- This pin hangs a pair of toggle links on the cradle of a circuit breaker's switching mechanism.
- Datum: the cradle's mid-plane. The cradle is a hardened plate, 1.5 mm thick, with a 4.1 mm hole. It turns on the pin by about 25° at each switching.
- A link lies on each side, 1.2 mm thick with a 3.1 mm hole. The links' inner faces stand 1.7 mm apart.
- Both links must move as one with the pin, stay on for life and never clamp the cradle.
- Coil springs pass on both sides, 3.45 mm from the mid-plane.
- Load: 134 N from each link, so 267 N on the cradle, at the moment of the snap.
- 5,000 operations; 100,000 pins a year.

Two links have to be fixed tightly to a pin while the plate between them stays free. A straight pin riveted at both ends would draw the links together and clamp the cradle.

So the middle is a collar, 4 mm in diameter and 1.7 mm long, with a 3 mm tail at each end. The links seat against the collar's shoulders, and riveting presses on those instead of on the cradle, which keeps 0.1 mm on each side.

- The cradle bears on the 4 mm collar: 267 / (4 × 1.5) = 44 MPa.
- Each tail carries 134 N on 7.1 mm², or 19 MPa in shear.
- The riveted heads are 4.4 mm across and 0.8 mm high. They end 2.85 mm from the mid-plane, 0.6 mm short of the springs.

Cold heading upsets the collar from wire without cutting. The bolt steel is left unhardened so that both tails can be riveted once the links are on. Zinc plating protects it.

The model, in build123d:

```python
"""Link pin, drawn with both tails riveted. Its axis is z, from one head's outer face; the cradle's mid-plane is at z = 2.85."""

from build123d import *

T = 1.2  # thickness of each link
PIN = 3
STOUT_PIN = 4
TAILS, HEAD_OVER, HEAD_T = {PIN: 2.2, STOUT_PIN: 3}, 1.4, 0.8  # tail diameter for each collar diameter; how much wider than its tail a riveted head is, and its height
UPPER_X = 1.45
CUT = Mode.SUBTRACT


def disc(centre, d):
    return Pos(Vector(centre)) * Face(Wire.make_circle(d / 2))


def upright(face, start, end, mode=Mode.ADD, draft=0):
    """Extrudes a plan outline from one height to another, narrowing by the draft."""
    way = (0, 0, end - start)
    prism = Solid.extrude((Pos(0, 0, start) * face).face(), way)
    if draft:
        prism = prism.draft(prism.faces().sort_by(Axis.Z)[1:-1], Plane((0, 0, start), z_dir=way), draft)
    add(prism, mode=mode)


def tail_steps(d, t=T):
    return [(TAILS[d], t), (TAILS[d] + HEAD_OVER, HEAD_T)]


LINK_STEPS = [*tail_steps(STOUT_PIN)[::-1], (STOUT_PIN, 2 * UPPER_X - T), *tail_steps(STOUT_PIN)]  # its collar keeps the links off the cradle
steps = LINK_STEPS
bore = None

z = 0
with BuildPart() as piece:
    for d, length in steps:
        upright(disc((0, 0), d), z, z + length)
        z += length
    if bore:
        upright(disc((0, 0), bore[0]), z, z - bore[1], CUT)

result = piece.part
```
